Grinding dust would collect round the screws on the outer cheek of a robot's wrist. A cover is wanted that closes the cheek and leaves nothing for a sleeve or hose to catch on.

Datum: tilt axis on the cheek's outer face.

- Cheek outline: a 110 mm circle at the datum, a 64 mm circle 90 mm ahead, and their common tangents.
- Threads for the cover: two M6, 44 mm ahead and 31 mm to each side.
- Under it: eight M5 heads on a 58 mm circle round the datum, 2 mm proud of the face; four M6 heads, flush, round the second circle.
- Faces are closed with liquid sealant.
- It must stand sparks, coolant and knocks.
- 1,500 a year.

Sparks and knocks rule out thin plastic, and a flat sheet would need a pressed rim to clear the heads. I cast a shallow dome in A356 instead. A sand mould with one core suits 1,500 a year.

The rim follows the cheek's outline, so no ledge is left to hold dust. From there the sides lean in by 4°, which also frees the pattern, and the top rises to a low ridge 15 mm high with a rounded edge. The wall is 4 mm. That leaves about 11 mm inside at the ridge, well clear of heads that stand 2 mm proud.

Two solid pads inside carry the M6 screws, so tightening them can't dent the dome. Counterbores sink the heads almost flush and leave 6 mm of metal beneath. The rim is faced flat for the sealant. That face and the two holes are all the machining it needs before paint.

The part in CadQuery (millimetres):

```python
"""Gear cover."""

from math import hypot, sqrt
import cadquery as cq

CLEARANCE = 6.6
CAP_HEAD = 10
BARREL_D = 110
BRIDGE_X = 90
BRIDGE_D = 64
FAR_COVER_HEIGHT = 15
COVER_WALL = 4
COVER_SCREWS = (44, 31)
GRIP = 6
SINK_DEPTH = 8


def egg(first, second):
    """Two circles (x, radius) and their tangents."""
    (x0, r0), (x1, r1) = sorted((first, second))
    c = (r0 - r1) / (x1 - x0)
    s = sqrt(1 - c * c)
    return (
        cq.Workplane("XZ")
        .moveTo(x0 + r0 * c, r0 * s)
        .threePointArc((x0 - r0, 0), (x0 + r0 * c, -r0 * s))
        .lineTo(x1 + r1 * c, -r1 * s)
        .threePointArc((x1 + r1, 0), (x1 + r1 * c, r1 * s))
        .close()
    )


def vault(ridge, slope, half, depth, lift=0):
    """A roof along a ridge (x, y) that falls by slope to each side, and all within depth under it."""
    sections = []
    for x, y in ridge:
        roof = [
            (y + lift + slope * (hypot(z, 6) - 6), z)
            for z in (half * k for k in (-1, -0.6, -0.3, -0.1, 0, 0.1, 0.3, 0.6, 1))
        ]
        sections.append(
            cq.Workplane("YZ", origin=(x, 0, 0))
            .spline(roof)
            .lineTo(roof[-1][0] + depth, half)
            .lineTo(roof[0][0] + depth, -half)
            .close()
            .val()
        )
    return cq.Workplane(obj=cq.Solid.makeLoft(sections))


def far_cheek_plan(wall=0):
    return egg((0, BARREL_D / 2 - wall), (BRIDGE_X, BRIDGE_D / 2 - wall))


def dome(plan, height, wall=0):
    """A ridged lid on y = 0 that rises toward -y."""
    ridge = [(-70, 3 - height), (COVER_SCREWS[0], -height), (160, 3 - height)]
    return (
        plan(wall)
        .extrude(height + 1, taper=4)
        .intersect(vault(ridge, 0.14, 60, 40, wall))
        .faces("<Y")
        .edges()
        .fillet(height / 3 - 0.75 * wall)
    )


def cover_hollow(plan, height):
    x, z = COVER_SCREWS
    bosses = (
        cq.Workplane("XZ")
        .pushPoints([(x, -z - 6), (x, z + 6)])
        .rect(18, 30)
        .extrude(height)
        .edges("|Y")
        .fillet(8)
    )
    return dome(plan, height, COVER_WALL).cut(bosses)


def cast_cover(plan, height):
    return dome(plan, height).cut(cover_hollow(plan, height))


cover = cast_cover(far_cheek_plan, FAR_COVER_HEIGHT)

# Counterbored clearance holes, drilled from the heads' side.
result = (
    cover.copyWorkplane(cq.Workplane("XZ", origin=(0, -GRIP - SINK_DEPTH, 0)))
    .pushPoints([(COVER_SCREWS[0], side * COVER_SCREWS[1]) for side in (-1, 1)])
    .cboreHole(CLEARANCE, CAP_HEAD + 1, SINK_DEPTH)
)
```
